Please design the piece that joins two folding blades to a drone's motor. It turns at up to 7,000 rpm, and there are 800 a year.

Datum: the motor's axis at its seat, z up. The seat is 20 mm across, with a 4 mm spigot 3.4 high and two M3 threads, 4 deep, at x = ±6. Outside the seat the motor's top falls as a cone, to 2.3 below at radius 23.7, and turns with the hub.

Each blade turns on a shoulder screw at x = ±25: shoulder 4 x 10, then 4 mm of M3 thread. The blade's root is 14 mm wide with a round end. With its washers and spring it fills 6.7 mm of height. Above it comes a 2 mm cap that holds the shoulders' upper ends.

Each blade pulls outward with 610 N, and must stop when folded 90° either way.

Running true matters most at 7,000 rpm, so the 4.05 mm pilot bore and both pivots are milled in one set-up, from 7075-T6.

The hub is a bar 64 mm long and 18 wide, 4 thick at the blades and 3 between the ribs. Each shoulder sinks 1.3 mm into a 4.04 mm seat, so the pull goes into the hub through the shoulder and not the thread. The cap shares the load, which leaves about 250 N here: 250 / (4 × 1.3) = 48 MPa.

The ends are 1.3 mm thicker underneath to keep the full 4 mm of thread. These pads start 21.5 mm out, where the motor's cone has fallen clear of them.

Two ribs, 3 mm thick and 6.7 high, carry the cap at the height of the blade's stack. Their outer faces are 17.8 mm from the axis. A root passes them by 0.2 mm as it turns, and its flat side meets them about 1° past a right angle.

CAD program (OpenSCAD, mm):

```openscad
// Hub.

$fn = 96;

SHAFT_D = 4;
HINGE_R = 25;
HUB_W = 18;
HUB_T = 4;
HUB_FLOOR = 3;
HUB_END_R = 7;
HUB_BOLT_X = 6;
RIB_T = 3;  // the ribs stop a folding blade
RIB_H = 6.7;
RIB_X = 17.8;
PIVOT_D = 4;
PIVOT_BORE = PIVOT_D + 0.04;  // hub and cap both bear on the shoulder: a blade pulls 610 N at full speed
PIVOT_PILOT = 1.3;  // the shoulder's seat is sunk, and the hub as much thicker under it
PIVOT_PAD_X = 21.5;
eps = 0.01;

// A block centred on the z axis, from z0 up to z1.
module block(x, y, z0, z1) {
    translate([-x / 2, -y / 2, z0])
        cube([x, y, z1 - z0]);
}

// A round hole along z, from z0 up to z1.
module hole(x, d, z0, z1) {
    translate([x, 0, z0])
        cylinder(d = d, h = z1 - z0);
}

module hub_outline() {
    for (side = [-1, 1])
        translate([side * HINGE_R, 0])
            circle(HUB_END_R);
    polygon([
        for (s = [-1, 1])
            for (p = [[RIB_X, -HUB_W / 2], [HINGE_R + 2, -6.7], [HINGE_R + 2, 6.7], [RIB_X, HUB_W / 2]])
                s * p
    ]);
}

module hub() {
    difference() {
        union() {
            translate([0, 0, -PIVOT_PILOT])
                linear_extrude(HUB_T + PIVOT_PILOT)
                    hub_outline();
            block(2 * RIB_X, HUB_W, HUB_FLOOR, HUB_T + RIB_H);
        }
        // only the pads under the pivots reach below z = 0
        block(2 * PIVOT_PAD_X, HUB_W + 2, -PIVOT_PILOT - 1, 0);
        // the gap between the ribs
        block(2 * (RIB_X - RIB_T), HUB_W + 2, HUB_FLOOR, HUB_T + RIB_H + 1);

        hole(0, SHAFT_D + 0.05, -eps, HUB_T);
        for (side = [-1, 1]) {
            hole(side * HUB_BOLT_X, 3.2, -eps, HUB_T);
            hole(side * HINGE_R, 3, -PIVOT_PILOT - eps, HUB_T - eps);
            hole(side * HINGE_R, PIVOT_BORE, HUB_T - PIVOT_PILOT, HUB_T + eps);
        }
    }
}

hub();
```
